Please design the piece that joins a toy-sized robot's shoulder servo to its forearm. It swings 80° each way beside the body, whose wall is 8 mm inboard of the arm's inner face.

From the shoulder axis, with the arm hanging:
- Servo horn on the inner face: two arms along the limb, 28 mm tip to tip, with M1.6 screws 6 mm above and below the axis. The horn's next holes are at 8.2 mm. Its M2 centre screw, head 4 mm across, goes in last from outside.
- Forearm on the outer face: its round end, 17 mm across, is centred 34 mm below the axis, with M1.6 holes 6 mm above and below that centre.

The servo stalls at 0.15 N·m. Nothing is carried. The same piece must fit left and right; we need 10,000 a year.

Both neighbours bolt flat against this arm, so a flat plate does the job. It is moulded in ABS, 2.5 mm thick, from a mould without slides. The shape is symmetrical about its long axis, so one piece serves both sides.

The outline is a slot 18 mm wide and 62 mm long. It covers the forearm's 17 mm end with 0.5 mm to spare all round, and reaches past both tips of the horn. A 5 mm hole at the shoulder lets the 4 mm head of the centre screw through, so the finished arm can be pushed on its servo and screwed down.

At stall the two horn screws, 12 mm apart, each carry 150 / 12 = 12.5 N. On 1.6 × 2.5 mm of plastic that is 3 MPa, which ABS bears easily. Two 1.2 mm holes line up with the horn's next pair. The rims are rounded 0.6 mm.

The part in CadQuery (millimetres):

```python
"""Upper arm. The shoulder is at the origin."""

import cadquery as cq

PLATE_T = 2.5  # the arm's thickness
EDGE_R = 0.6  # round on the rim of every plate
PIN_SCREW_HOLE = 1.8  # for the M1.6 screws of horns and elbows
SIDES = (1, -1)  # left, right
HORN_SCREW_R, HORN_SPARE_R = 6, 8.2
HORN_CENTRE_HOLE, HORN_SPARE_HOLE = 5, 1.2
ARM_W, ARM_ABOVE, ELBOW_DROP = 18, 19, 34


def round_rim(plate):
    """Rounds both edges of a plate's outline."""
    return plate.faces("|Z").edges().fillet(EDGE_R)


def horn_seat(plate):
    """Holes for a horn at the origin, its two screws on the y axis."""
    return (
        plate.faces(">Z")
        .workplane(origin=(0, 0, PLATE_T))
        .hole(HORN_CENTRE_HOLE)
        .pushPoints([(0, s * HORN_SCREW_R) for s in SIDES])
        .hole(PIN_SCREW_HOLE)
        .pushPoints([(0, s * HORN_SPARE_R) for s in SIDES])
        .hole(HORN_SPARE_HOLE)
    )


top = ARM_ABOVE - ARM_W / 2
arm = (
    cq.Workplane("XY")
    .center(0, (top - ELBOW_DROP) / 2)
    .slot2D(top + ELBOW_DROP + ARM_W, ARM_W, 90)
    .extrude(PLATE_T)
)
arm = round_rim(arm)
arm = horn_seat(arm)
arm = (
    arm.faces(">Z")
    .workplane(origin=(0, 0, PLATE_T))
    .pushPoints([(0, s * HORN_SCREW_R - ELBOW_DROP) for s in SIDES])
    .hole(PIN_SCREW_HOLE)
)

result = arm
```
